This is the coil former for one axis of a fluxgate magnetometer probe. It holds two sensing cores side by side inside two larger windings.

- It sits in a 12 mm bore, 30 mm long, in the probe's coil frame, and must not stand out of it.
- Cores: two ceramic tubes 30 mm long, each with its own winding, 2.4 mm across; centres 3.5 mm apart.
- Round both cores: a sense coil of 1,800 turns of 0.1 mm wire, then a feedback coil of 1,000 turns of 0.12 mm wire. Together they fill from 8 to 11.6 mm diameter over 26 mm.
- Leads of both coils leave at one end, inside the bore.
- Cores are driven at 9.6 kHz; the former must not disturb the field.
- Down to -60 °C. 12 a year.

A metal former would be a shorted turn at 9.6 kHz, so this is glass-filled PPS, which neither conducts nor magnetises and is stiff enough to turn thin.

It is a spool, 30 mm long and 11.9 mm across, which leaves 0.1 mm in the frame's bore for the bond. Two 2 mm flanges leave the 26 mm that the windings need, on an 8 mm barrel.

Two 2.5 mm bores run right through, 3.5 mm apart, each 0.1 mm wider than its wound core, for glue. That leaves 1 mm of wall between the bores and 1 mm outside them, which is why the barrel is no thinner.

One flange has a notch 2.2 mm wide, cut from the rim almost down to the barrel. Leads from both windings can leave through it without being pinched against the frame. The spool is turned and grooved from bar, the notch milled and the bores drilled in a jig.

The model, in build123d:

```python
"""Bobbin."""

from build123d import *

GLUE = 0.1                        # bond line of small parts
BREAK = 0.3                       # lead-in of bores and pins
CUBE = 30
BOBBIN_D = 12
DRIVE_D = 2.4
CORE_PITCH = 3.5
BOBBIN_BORE = DRIVE_D + GLUE
BOBBIN_CORE = 8
BOBBIN_FLANGE = 2
LEAD_NOTCH = 2.2
CUT = Mode.SUBTRACT


def half_section(*points):
    """A turned outline of (radius, z) points."""
    with BuildSketch(Plane.XZ) as sketch:
        Polygon(*points, align=None)
    return sketch.sketch


r, end, barrel = (BOBBIN_D - GLUE) / 2, CUBE / 2, CUBE / 2 - BOBBIN_FLANGE
with BuildPart() as bobbin:
    revolve(half_section((0, -end), (r - BREAK, -end), (r, BREAK - end), (r, -barrel), (BOBBIN_CORE / 2, -barrel), (BOBBIN_CORE / 2, barrel),
                         (r, barrel), (r, end - BREAK), (r - BREAK, end), (0, end)), Axis.Z)
    with GridLocations(0, CORE_PITCH, 1, 2):
        Cylinder(BOBBIN_BORE / 2, CUBE, mode=CUT)
    with BuildSketch(Plane.XY.offset(-end)):
        with Locations((BOBBIN_CORE / 2 + 0.1 + BOBBIN_D / 2, 0)):
            SlotOverall(BOBBIN_D, LEAD_NOTCH)
    extrude(amount=BOBBIN_FLANGE, mode=CUT)

result = bobbin.part
```
